Each drone motor hangs beyond the end of its arm, and one plate joins the two. Six per aircraft, 360 a year.

Datum: the motor's axis at its base, x pointing away from the hull.
- Motor above: four M4 screws from below on a 44 mm circle, at 45° to x; threads 6 mm deep. Its base is open in the middle, 24 mm across.
- Arm fitting below, its top 5 mm under the motor's base: x −21 to −41 mm, 38 mm wide, with M3 threads at x −25.5 and −36.5, y ±14.5 mm.
- Three motor leads, 3.5 mm thick, pass at radius 31 mm on the +x side.
- Plate and fitting go up together through a 95 mm round opening centred on the axis.

Thrust is 120 N upward, torque 3.5 N m at peak. Rain reaches the plate.

The gap between motor and fitting is 5 mm, so a flat 5 mm plate of 6061-T6 fills it. Laser cutting gives the outline, and the four M3 holes are then countersunk so that their heads stay under the motor's base.

The bending is worst at the first row of M3 screws: 120 N x 25.5 mm is 3.1 N m. With the full countersinks taken out, about 35 mm of width remains, and the stress is near 20 MPa. Stiffness matters more than strength here, because the rotor overhangs the fitting; a 3 mm plate would bend 4.6 times as much.

The round part is 57 mm across, which keeps its edge clear of the motor leads. From it a tongue narrows by 10° a side and ends at x −42.5 mm, just past the fitting. Corners of 5 mm radius let it through the 95 mm opening. The middle is open, 24 mm, as the motor's base is.

The model, in CadQuery:

```python
"""Motor plate; z = 0 is its underside, 5 mm below the motor's base."""

import math
import cadquery as cq

CLEAR = {2: 2.4, 2.5: 2.9, 3: 3.4, 4: 4.5}
SINK_D = {2.5: 5.6, 3: 6.7}  # countersinks for ISO 10642
MOTOR_MOUNT_TOP = [(x, y) for x in (-36.5, -25.5) for y in (-14.5, 14.5)]
MOTOR_PLATE_D, MOTOR_PLATE_T, MOTOR_PLATE_HOLE = 57, 5, 24
MOTOR_TONGUE = (42.5, 10, 5)  # reach, taper and corner of the plate's end on the mount
MOTOR_CIRCLE = 44  # four M4


def polar(radius, angle):
    return radius * math.cos(math.radians(angle)), radius * math.sin(math.radians(angle))


def circle_of(diameter, count=4, start=45):
    return [polar(diameter / 2, start + 360 * k / count) for k in range(count)]


reach, taper, corner = MOTOR_TONGUE
x, y = polar(MOTOR_PLATE_D / 2, 90 + taper)
end = y - (reach + x) * math.tan(math.radians(taper))
plate = (
    cq.Workplane("XY")
    .moveTo(x, -y)
    .threePointArc((MOTOR_PLATE_D / 2, 0), (x, y))
    .lineTo(-reach, end)
    .lineTo(-reach, -end)
    .close()
    .extrude(MOTOR_PLATE_T)
    .edges("|Z and <X")
    .fillet(corner)
    .faces(">Z")
    .workplane(origin=(0, 0, 0))
    .hole(MOTOR_PLATE_HOLE)
    .faces(">Z")
    .workplane(origin=(0, 0, 0))
    .pushPoints(circle_of(MOTOR_CIRCLE))
    .hole(CLEAR[4])
    .faces(">Z")
    .workplane(origin=(0, 0, 0))
    .pushPoints(MOTOR_MOUNT_TOP)
    .cskHole(CLEAR[3], SINK_D[3], 90)
)

result = plate
```
